Close the inner end of the rover's wheel gearbox and support the end of its wheel shaft. Datum: the housing's flat end face, depth counted into the housing.

The housing is 104 mm across with an 88 mm bore and three M4 threads on a 48 mm radius. A 20 × 42 × 12 ball bearing, already pressed on the shaft, sits from 2 mm outside the face to 10 mm inside. Its outer ring must slide in, and the shaft needs 0.2 mm of end play. The shaft ends flush with the bearing.

Inside, a worm wheel's rim begins 13 mm deep, and a worm passes 38 mm from the axis. The bearing pushes sideways with 3 kN when the wheel takes a knock, and the shaft may thrust towards this end with 650 N. Grease must stay in and dust out. Four per vehicle, one vehicle.

Because the bearing must line up with one at the housing's far end, I turn the locating spigot and the bearing seat in one holding. The spigot is 87.96 mm for the 88 mm bore and 2.5 mm deep. It takes the sideways load, so the three M4 screws only hold against thrust.

The material is 6061-T6. The flange is 104 mm across and 5 mm thick. The seat, 42.01 mm, lets the outer ring slide, and starts 2.2 mm below the flange's inner face, which leaves the 0.2 mm of end play. That keeps 2.8 mm of floor under the ring.

A cup, 52 mm outside, supports the bearing up to 9.8 mm deep. It stays 3.2 mm short of the worm wheel and 12 mm from the worm. A shallow 32 mm recess keeps shaft and inner ring off the floor. The end is closed, so no second shaft seal is needed. The flange joint still is a way out for grease and in for dust, so its face gets a thin film of sealant before the cover is screwed on.

CAD program (build123d, mm):

```python
"""Drive cover."""

from math import cos, radians, sin
from build123d import *

Z = Vector(0, 0, 1)
UNDER = (Align.CENTER, Align.CENTER, Align.MAX)


def polar(r, angle):
    return r * cos(radians(angle)), r * sin(radians(angle))


def circle_of(r, count, start=0):
    return [polar(r, start + 360 * k / count) for k in range(count)]


def level(points, z):
    return [(x, y, z) for x, y in points]


CLEAR = {3: 3.4, 4: 4.5, 5: 5.5, 6: 6.6, 8: 9}
BEARINGS = {"6004": (20, 42, 12), "6005": (25, 47, 12), "6201": (12, 32, 10), "6805": (25, 37, 7)}
SLIP = 0.04
LEAD_IN = 0.5
N7 = 0.015
H7 = 0.01
END_FLOAT = 0.2
SEATS = {size: (d - N7 if size == "6005" else d + H7, width) for size, (_, d, width) in BEARINGS.items()}
FACE_W = 18
CASE_D = 104
CASE_T = 44
CAVITY_D = 88
COVER_T, COVER_SCREWS = 5, circle_of(48, 3, 60)
GEAR_BOSS = 3
INNER_BEARING_AT = -CASE_T / 2 - FACE_W / 2 - GEAR_BOSS - 12


def outline(points, plane=Plane.XY, r=0):
    """A polygon on a plane, its corners rounded by r."""
    turn = sum(a[0] * b[1] - a[1] * b[0] for a, b in zip(points, points[1:] + points[:1]))
    with BuildSketch(plane) as sketch:
        Polygon(*(points if turn > 0 else points[::-1]), align=None)
        if r:
            fillet(sketch.vertices(), r)
    return sketch.sketch


def half_section(*points):
    """The half section (diameter, z) of a round piece; a third number chamfers that corner."""
    flat, drawn = [Vector(p[0] / 2, p[1]) for p in points], []
    for k, (p, v) in enumerate(zip(points, flat)):
        drawn += [v + (flat[n % len(flat)] - v).normalized() * p[2] for n in (k - 1, k + 1)] if len(p) > 2 else [v]
    return outline([(v.X, v.Y) for v in drawn], Plane.XZ)


def holes(d, depth, out, mouths):
    """Plain holes that go in at the mouths of a face which looks along out."""
    with Locations(*[Plane(p, z_dir=out).location for p in mouths]):
        Cylinder(d / 2, depth, align=UNDER, mode=Mode.SUBTRACT)


seat, width = SEATS["6004"]
floor = INNER_BEARING_AT + CASE_T - END_FLOAT
with BuildPart() as cover:
    revolve(half_section((0, -COVER_T), (CASE_D, -COVER_T, LEAD_IN), (CASE_D, 0), (CAVITY_D - SLIP, 0), (CAVITY_D - SLIP, 2.5, LEAD_IN), (seat + 10, 2.5),
                         (seat + 10, floor + width, LEAD_IN), (seat, floor + width, LEAD_IN), (seat, floor), (32, floor), (32, floor - 1), (0, floor - 1)), Axis.Z)
    holes(CLEAR[4], COVER_T, Z, level(COVER_SCREWS, 0))

result = cover.part
```
